Design the core that carries a roller brush and turns it at 600 rpm, with 3 N m and 6 at peak. Datum: the underside of the tool's bottom plate, z up along the axis.

- Lower bearing: bore 12, inner ring 15.8 across, from z = 2 to 8, flush with the plate's top.
- Brush: bore 40, from z = 13 to 133. Its upper end has two 4.2 mm drive holes, 11 deep, on a 51 mm circle.
- Motor: a 14 mm spindle with a flat comes down to z = 121 through a plate whose underside is at z = 147.

With the bottom plate off, a worn brush must slide off downward, without loosening the motor. Alcohol and sanding dust get everywhere. Two tools per robot use it, so 20 a year.

Brush, bearing and spindle share one axis, so the hub is turned from aluminium 6061-T6. The core is 39.8 mm, an easy slide in the brush's bore. Above it a 64 mm flange, from z = 133 to 145, stops the brush and stays 2 mm below the motor's plate.

Friction alone shouldn't drive the brush. The flange has two reamed 3.98 mm holes on the 51 mm circle for pressed pins; at 6 N m each pin takes 118 N. A circlip groove just below z = 13 holds the brush from beneath, so it comes off without touching the motor.

The spindle enters a reamed 14 mm hole, 26 deep, and a radial M5 hole through the flange lets a set screw reach its flat. At the bottom an 11.98 mm journal enters the bearing with 0.02 mm of play. The hub turns under a side load that stands still, so a loose inner ring would creep, and grit would wear the aluminium. The inner ring is therefore bonded to the journal with retaining compound, which fills that play. The load stands still on the outer ring, so that one may slide: the plate's designer is asked for a 24.03 mm through bore, with no compound in it. The bearing then stays on the hub when the plate comes off; at 24 mm across it lets circlip and brush pass. A 15 mm shoulder, 1 mm high, touches only the inner ring.

CAD program (FreeCAD, mm):

```python
"""Brush hub."""

import FreeCAD as App
import Part
from FreeCAD import Vector

LEAD_IN = 0.5  # chamfer of bores, spigots and shaft ends
TIGHT = 0.02  # interference of a dowel in its reamed hole

X = Vector(1, 0, 0)
Z = Vector(0, 0, 1)

CIRCLIP_GROOVE, CIRCLIP_SLOT = 37.5, 1.85

TOOL_T = 8
BRUSH_SPAN = 155
BRUSH_CORE = 40
BRUSH_FROM = 13
BRUSH_TO = 133
BRUSH_SHAFT = 14
BRUSH_BEARING_BORE = 12  # 6901
BRUSH_DOWEL = 4
HUB_TOP, HUB_SCREW, SHAFT_IN = BRUSH_SPAN - TOOL_T - 2, BRUSH_TO + 6, 24
BRUSH_BODY, BRUSH_PINS = 62, [(0, 51 / 2), (0, -51 / 2)]


def brush_hub_profile():
    """The bearing's inner ring is bonded to the lowest step, whose 0.02 of play is for the retaining compound."""
    seat = (BRUSH_BEARING_BORE - 0.02) / 2
    shoulder = (BRUSH_BEARING_BORE + 3) / 2
    core = (BRUSH_CORE - 0.2) / 2
    body = (BRUSH_BODY + 2) / 2
    return [
        (0, 1),
        (seat - LEAD_IN, 1),
        (seat, 1 + LEAD_IN),
        (seat, TOOL_T),
        (shoulder, TOOL_T),
        (shoulder, TOOL_T + 1),
        (core - LEAD_IN, TOOL_T + 1),
        (core, TOOL_T + 1 + LEAD_IN),
        (core, BRUSH_TO),
        (body - LEAD_IN, BRUSH_TO),
        (body, BRUSH_TO + LEAD_IN),
        (body, HUB_TOP - LEAD_IN),
        (body - LEAD_IN, HUB_TOP),
        (0, HUB_TOP),
    ]


points = [Vector(r, 0, z) for r, z in brush_hub_profile()]
section = Part.Face(Part.makePolygon(points + points[:1]))
hub = section.revolve(Vector(0, 0, 0), Z, 360)

shaft_depth = SHAFT_IN + 2
hub = hub.cut(Part.makeCylinder(BRUSH_SHAFT / 2, shaft_depth, Vector(0, 0, HUB_TOP - shaft_depth), Z))

screw_depth = BRUSH_BODY / 2 - 2
screw_start = (BRUSH_BODY + 2) / 2 - screw_depth
hub = hub.cut(Part.makeCylinder(5 / 2, screw_depth, Vector(screw_start, 0, HUB_SCREW), X))

for x, y in BRUSH_PINS:
    hub = hub.cut(Part.makeCylinder((BRUSH_DOWEL - TIGHT) / 2, HUB_TOP - BRUSH_TO, Vector(x, y, BRUSH_TO), Z))

groove_base = Vector(0, 0, BRUSH_FROM - CIRCLIP_SLOT)
groove = Part.makeCylinder(CIRCLIP_GROOVE / 2 + 3, CIRCLIP_SLOT, groove_base, Z)
groove = groove.cut(Part.makeCylinder(CIRCLIP_GROOVE / 2, CIRCLIP_SLOT, groove_base, Z))
hub = hub.cut(groove)

result = hub
Part.show(result)
```
